- Insulating body of a 7.2 kV vacuum switch. It keeps the vacuum and separates the two live ends.
- Heights are from the lower end face. The upper end face is at 101 mm.
- A thin metal ring closes each end, with a flat flange from 72 to 75 mm across. The joints are made near 800 °C and must be vacuum-tight.
- A metal shield 61 mm across reaches 7 mm into each end.
- A floating copper shield comes in from above and must be carried and centred. It is 54 mm across below and 62 mm above. The 45 degree cone between them runs from height 31 to 35 mm. Below the cone, the shield is later bulged out to 58 mm round height 26 mm.
- Outside: air at 0.1 MPa, indoors, at least 90 mm of creepage, no more than 85 mm across.
- 12,000 a year.

Alumina insulates, holds a vacuum and stands the joining heat. I press the blank isostatically, turn it green, fire it, and then grind the two end faces, since fired faces aren't flat enough for the joints. The ends and the ledge's upper bevel are metallised for brazing and the outside is glazed, so that dirt doesn't cling to the creepage path.

The tube is 76 mm across with a 66 mm bore, which clears the end shields by 2.5 mm all round. Air pressure stresses the 5 mm wall by only 0.1 × 38/5 = 0.8 MPa. Chamfers of 0.3 mm leave each end flat from 66.6 to 75.4 mm, enough for the whole flange.

The floating shield rests on a ledge inside. Its 56 mm bore lets the 54 mm neck through, and its upper 45 degree bevel matches the cone, so the shield centres itself. The lower side is bevelled too and leaves room for the bulge. The ledge's edges are rounded to 0.5 mm.

CAD program (CadQuery, mm):

```python
"""Envelope."""

import cadquery as cq

ENVELOPE_D, ENVELOPE_L, ENVELOPE_CHAMFER = 76, 101, 0.3
ENVELOPE_BORE = 66
LEDGE_Z, LEDGE_BORE, LEDGE_H, LEDGE_R = 32, 56, 4, 0.5  # its 45 degree bevel carries and centres the vapour shield

slope = (ENVELOPE_BORE - LEDGE_BORE) / 2
ledge = (
    cq.Workplane("XZ", origin=(LEDGE_BORE / 2, 0, LEDGE_Z))
    .polyline([(0, 0), (0, -LEDGE_H), (slope, -LEDGE_H - slope), (slope, slope)])
    .close()
    .revolve(360, (-LEDGE_BORE / 2, 0), (-LEDGE_BORE / 2, 1))
)
envelope = (
    cq.Workplane("XY")
    .circle(ENVELOPE_D / 2)
    .extrude(ENVELOPE_L)
    .faces(">Z")
    .workplane()
    .hole(ENVELOPE_BORE)
    .edges("%CIRCLE")
    .chamfer(ENVELOPE_CHAMFER)
    .union(ledge)
    .edges("%CIRCLE")
    .filter(lambda e: 1 < e.Center().z < ENVELOPE_L - 1)
    .fillet(LEDGE_R)
)

result = envelope
```
